Three of a telescope's small lenses each need a holder that screws into the end of a tube. One design serves all three, so 600 a year are wanted. Distances are outward from the tube's end face.

- Lenses: 16 mm across, flat on one side, curved on the other to a radius of 23.3, 25.8 or 12.9 mm. Each is 2.0 mm thick where it measures 14.8 mm across. Either side may face out.
- The lens's outer bearing circle lies 2.6 mm out.
- Tube: 20 mm outside, M18 x 0.5 inside thread, 4.5 mm deep.
- Keep at least 14 mm clear for light.
- Room: 27 mm diameter; the holder may reach 3.4 mm out.
- The holder comes out by hand for cleaning. The lens never leaves it and must not rattle.

There is only 0.8 mm beyond the lens's outer bearing circle, too little for a threaded clamp ring, and the lens is never removed. So the cell holds it with a lip spun over its edge. That calls for a ductile brass, C260, turned from bar.

The pocket is 16.1 mm across, 0.1 mm over the glass. The lens rests on a 14.8 mm shoulder, and the 0.4 mm lip is closed over it to the same 14.8 mm. Both faces are gripped on the circle where every lens is 2.0 mm thick, so one pocket suits all three curves, either way round.

Behind the lip is a 20 mm flange, 2 mm thick and finely knurled, which seats on the tube and gives the fingers a grip. The cell ends 3 mm out. The M18 x 0.5 spigot is 4 mm long with a relief at the flange, so it screws down square. Its bore flares to 16 mm at the inner end. The cell is blackened.

The part in FreeCAD (millimetres):

```python
"""Lens cell. The spun lip's outer face is at z = 0 and z runs inward, so the tube's end face is at z = 3. The flange's fine knurl is not drawn.
With spun off, the lip still stands, ready for the lens. With union on, the program builds a longer variant, not this part, with a second thread ahead of its flange."""

import FreeCAD as App
import Part
from FreeCAD import Vector
from math import copysign

PLAY = 0.1
EDGE = 0.2
PITCH = 0.5
SMALL_THREAD = 18
THREAD_L = 4
RELIEF_L = 1
LENS_D = 16
LENS_CLEAR = 14.8
LENS_GRIP = 2
LIP_T = 0.4
LIP_L = 1
SMALL_FLANGE_T = 2
UNION_FLANGE_T = 4
TUBE_D = 20
CELL_NOSE = LIP_L + SMALL_FLANGE_T
UNION_NOSE = LIP_L + THREAD_L + UNION_FLANGE_T


def section(*corners):
    """Half section through (diameter, z) corners. A third number chamfers the corner."""
    points = []
    for i, (d, z, *size) in enumerate(corners):
        corner = Vector(d / 2, 0, z)
        if size:
            for near_d, near_z, *_ in (corners[i - 1], corners[(i + 1) % len(corners)]):
                along = (Vector(near_d / 2, 0, near_z) - corner).normalize()
                points.append(corner + along * size[0])
        else:
            points.append(corner)
    return Part.Face(Part.makePolygon(points + points[:1]))


def relief(d, pitch=PITCH):
    """The groove behind an outside thread, RELIEF_L wide."""
    return d - 1.6 * pitch


def male(d, shoulder, tip, pitch=PITCH):
    """Corners of a threaded spigot, from its shoulder through the relief to its chamfered tip."""
    end = shoulder + copysign(RELIEF_L, tip - shoulder)
    return [(relief(d, pitch), shoulder), (relief(d, pitch), end), (d, end), (d, tip, 0.7 * pitch)]


union = False
spun = True

seat = LENS_D + PLAY
lip_d = seat + 2 * LIP_T
front, back = (LIP_L + THREAD_L, UNION_NOSE) if union else (LIP_L, CELL_NOSE)
standing = LIP_T * ((lip_d**2 - LENS_CLEAR**2) / (lip_d**2 - seat**2) - 1)
lip = [(seat, LIP_T), (LENS_CLEAR, LIP_T), (LENS_CLEAR, 0), (lip_d, 0)] if spun else [(seat, -standing), (lip_d, -standing)]
cell = section(
    *lip, (lip_d, LIP_L), *(male(SMALL_THREAD, front, LIP_L)[::-1] if union else []), (TUBE_D, front, EDGE), (TUBE_D, back),
    *male(SMALL_THREAD, back, back + THREAD_L), (LENS_D, back + THREAD_L), (LENS_CLEAR, back + THREAD_L - 2),
    (LENS_CLEAR, LIP_T + LENS_GRIP), (seat, LIP_T + LENS_GRIP),
).revolve(Vector(0, 0, 0), Vector(0, 0, 1), 360)

result = cell
Part.show(result)
```
